Each leg of a toy dog is held by a screw at its pivot. We need a cap that hides the screw and keeps a loose decorative ring on the leg. There are four per toy, 400,000 a year.

The ring has a round recess, 18.8 mm across and 2.2 mm deep, with a ledge at its bottom. Take that ledge as datum. The ring is open inside 14.6 mm. Below it the leg's shell has a rectangular opening, 9 by 8 mm, whose inner edge lies 4.9 mm under the datum. The screw's head is at least 8.6 mm under it and must stay clear.

A child's fingers must not get the cap off, but a repairer with a thin blade must, a few times in the toy's life. No tool or glue at assembly.

No glue and a few removals mean a snap fit, so disc and hooks are one ABS moulding. The disc is 18.6 mm across and rests on the ledge, which holds the ring down. Its rim is level with the top of the recess and leaves fingers nothing to grip. The crown rises 0.8 mm more, with a slot of 11 by 2 mm across it.

Two hooks, 4 mm wide and 1.2 mm thick, go through the opening. Their barbs catch about 0.5 mm behind its 9 mm width. Pushing them in strains the root by 1.5 × 1.2 × 0.5 / 5.4² = 3%. That is high for ABS, but acceptable for a few openings if the roots are rounded. At sharp inside corners the hooks would crack, so their roots have a radius of 0.6 mm, half the hook's thickness.

The barbs slope back, so that the cap can be prised out. With a plain rim, though, a blade would find nothing to lift: the disc lies flat on the ledge, with a gap of 0.1 mm round its rim and 0.5 mm at the gate's flat. So the disc has a notch right through it, opposite that flat, 3 mm wide and reaching 3 mm in from the rim. That is 1 mm past the ledge, so a blade gets under the disc, and it is too narrow for a finger. At 6.5 mm long, the hooks end at least 2.1 mm short of the screw. The barbs are undercut, and the mould needs two slides for them.

The part in CadQuery (millimetres):

```python
"""Pivot cap."""

import math
import cadquery as cq

DRAFT = 1
CAP_D, CAP_SEAT, CAP_TOP, CAP_SLOT = 18.6, 1.2, 3.4, (11, 2)  # levels over the ring's floor
CAP_HOLE, CAP_HOOK, CAP_HOOK_L, CAP_BARB = (9, 8), (1.2, 4), 6.5, 0.55
GATE_FLAT = 0.4  # depth of the flat on the rim, for the mould's gate
PRISE_NOTCH = (3, 3)  # its width, and its reach in from the rim
ROOT_R = 0.6  # at the roots of the hooks


def slope(angle):
    return math.tan(math.radians(angle))


def block(x0, x1, y0, y1, height, draft=DRAFT):
    """A block on the XY plane that widens upward by its draft."""
    wide, deep, grow = x1 - x0, y1 - y0, 2 * height * slope(draft)
    return (
        cq.Workplane("XY", origin=((x0 + x1) / 2, (y0 + y1) / 2, 0))
        .rect(wide, deep)
        .workplane(offset=height)
        .rect(wide + grow, deep + grow)
        .loft(ruled=True)
    )


thick, wide = CAP_HOOK
out, top = CAP_HOLE[0] / 2 - 0.05, CAP_TOP - CAP_SEAT

# the disc, with a domed top that is level at the axis
dome_x, dome_h = CAP_D / 2 - 0.5, 0.8
dome_r = (dome_x**2 + dome_h**2) / (2 * dome_h)
half = math.asin(dome_x / dome_r) / 2
cap = (
    cq.Workplane("XZ")
    .polyline([(0, 0), (CAP_D / 2, 0), (CAP_D / 2 - 0.05, top - 0.5), (dome_x, top)])
    .threePointArc(
        (dome_r * math.sin(half), top + dome_h - dome_r * (1 - math.cos(half))),
        (0, top + dome_h),
    )
    .close()
    .revolve(360, (0, 0, 0), (0, 1, 0))
)

cap = cap.cut(block(-CAP_D / 2, CAP_D / 2, CAP_D / 2 - GATE_FLAT, CAP_D, top))
# it ends past the ring's ledge, and lets a blade under the disc
cap = cap.cut(block(-PRISE_NOTCH[0] / 2, PRISE_NOTCH[0] / 2, -CAP_D, PRISE_NOTCH[1] - CAP_D / 2, top + 1))
cap = cap.cut(cq.Workplane("XY", origin=(0, 0, top - 0.9)).slot2D(*CAP_SLOT).extrude(2))

# two snap hooks, whose barbs slope back so that a blade prises the cap off its screw
hook = (
    cq.Workplane("XZ")
    .polyline([
        (out - thick, 0.1),
        (out - thick, -CAP_HOOK_L),
        (out - 0.1, -CAP_HOOK_L),
        (out + CAP_BARB, 0.9 - CAP_HOOK_L),
        (out + CAP_BARB, 1.3 - CAP_HOOK_L),
        (out, 1.6 - CAP_HOOK_L),
        (out, 0.1),
    ])
    .close()
    .extrude(wide / 2, both=True)
)
cap = cap.union(hook).union(hook.mirror("YZ"))

# the hooks' roots, on the underside of the disc
cap = cap.edges(
    cq.selectors.BoxSelector((-5, -5, -0.01), (5, 5, 0.01), boundingbox=True)
).fillet(ROOT_R)

result = cap
```
